- Lets a walking toy's shoe roll forward and stops it from rolling back. Each shoe has two.
- Datum: the axle's middle.
- Axle: 2 mm steel pin, fixed in the shoe; the shoe's bosses face each other at 6.2 mm to each side.
- Two rubber tyres, 13 mm outside, 7.4 bore and 4 wide, must turn with it.
- A pawl, 2.8 mm thick and centred, drops on it by its own weight; its pivot is 8.3 mm behind the axle and 5.8 above, and has 0.2 mm of play.
- The shoe may slip back 3.5 mm at most before it grips.
- Load: 13 N backward at the tyre when a leg is held; 6.4 N of weight.
- Floor dust; the pawl runs without grease.
- 400,000 a year.

Hub and ratchet are one acetal moulding: it runs on a steel pin without grease and its teeth resist wear.

The allowed slip sets the teeth. With 14, a 13 mm tyre slips back up to π × 13/14 = 2.9 mm, and the pawl's play adds 0.2 × 6.5/5.2 = 0.25 mm: 3.2 mm in all. With 12 it would be π × 13/12 + 0.25 = 3.65 mm, 0.15 mm too much. The ratchet is 11.4 mm across, so it clears the floor by 0.8 mm, and 3 mm thick, a little wider than the pawl. Teeth are 1 mm deep, with one nearly radial face to lock and one long ramp that lifts the pawl.

13 N at the tyre is 13 × 6.5/5.2 = 16 N at a tooth, or 16/(1 × 2.8) = 6 MPa on its face.

On each side is a hub about 8 mm across, over which a tyre is stretched by 0.6 mm. It is 12 mm long overall, which leaves 0.2 mm to each boss. The 2.12 mm bore has lead-ins at both ends. The mould parts at the ratchet's middle, so the hubs taper outward and the tyres slip on easily.

The roller also fits the wrong way round, and then it lets the shoe roll back; the tyres half hide the teeth that would show it. So one end is marked with a dimple 1 mm across and 0.3 mm deep, 3 mm from the axis, which faces the toy's left in both shoes. In the program this is the end at z = 6.

CAD program (CadQuery, mm):

```python
"""Roller. The origin is the axle's middle; x points to the shoe's rear, y up and z along the axle to the toy's left."""

import math
import cadquery as cq


def tan(angle):
    return math.tan(math.radians(angle))


def polar(r, angle):
    return r * math.cos(math.radians(angle)), r * math.sin(math.radians(angle))


DRAFT = 1
LEAD_IN = 0.4  # at the mouths of bores and the ends of shafts
ROLLER_D = 8
ROLLER_HALF = 6
RATCHET_TEETH, RATCHET_R, RATCHET_ROOT, RATCHET_HALF = 14, 5.7, 4.7, 1.5
DIMPLE_D, DIMPLE_DEPTH, DIMPLE_AT = 1, 0.3, 3  # marks the end that faces the toy's left
PIN_D = 2
RUN = 0.12


def turned(profile):
    """The outline (radius, height) revolved about the axle."""
    return cq.Workplane("XZ").polyline(profile).close().revolve(360, (0, 0), (0, 1))


def make_roller():
    pitch = 360 / RATCHET_TEETH
    teeth = [polar(r, 90 + k * pitch + turn) for k in range(RATCHET_TEETH)
             for r, turn in ((RATCHET_ROOT, -7), (RATCHET_ROOT, -2), (RATCHET_R, -1), (RATCHET_R, 3))]
    ratchet = cq.Workplane("XY").polyline(teeth).close().extrude(RATCHET_HALF, both=True)

    middle_r = (ROLLER_D + 0.15) / 2
    end_r = middle_r - ROLLER_HALF * tan(DRAFT)
    barrel = turned([(0, -ROLLER_HALF), (end_r, -ROLLER_HALF), (middle_r, 0), (end_r, ROLLER_HALF), (0, ROLLER_HALF)])

    bore_r = (PIN_D + RUN) / 2
    bore = turned([
        (0, -ROLLER_HALF), (bore_r + LEAD_IN, -ROLLER_HALF), (bore_r, -ROLLER_HALF + LEAD_IN),
        (bore_r, ROLLER_HALF - LEAD_IN), (bore_r + LEAD_IN, ROLLER_HALF), (0, ROLLER_HALF),
    ])

    dimple_r = DIMPLE_D / 2
    dimple = turned([
        (0, ROLLER_HALF), (dimple_r, ROLLER_HALF),
        (dimple_r - DIMPLE_DEPTH * tan(DRAFT), ROLLER_HALF - DIMPLE_DEPTH), (0, ROLLER_HALF - DIMPLE_DEPTH),
    ]).translate((DIMPLE_AT, 0, 0))

    return ratchet.union(barrel).cut(bore).cut(dimple)


result = make_roller()
```
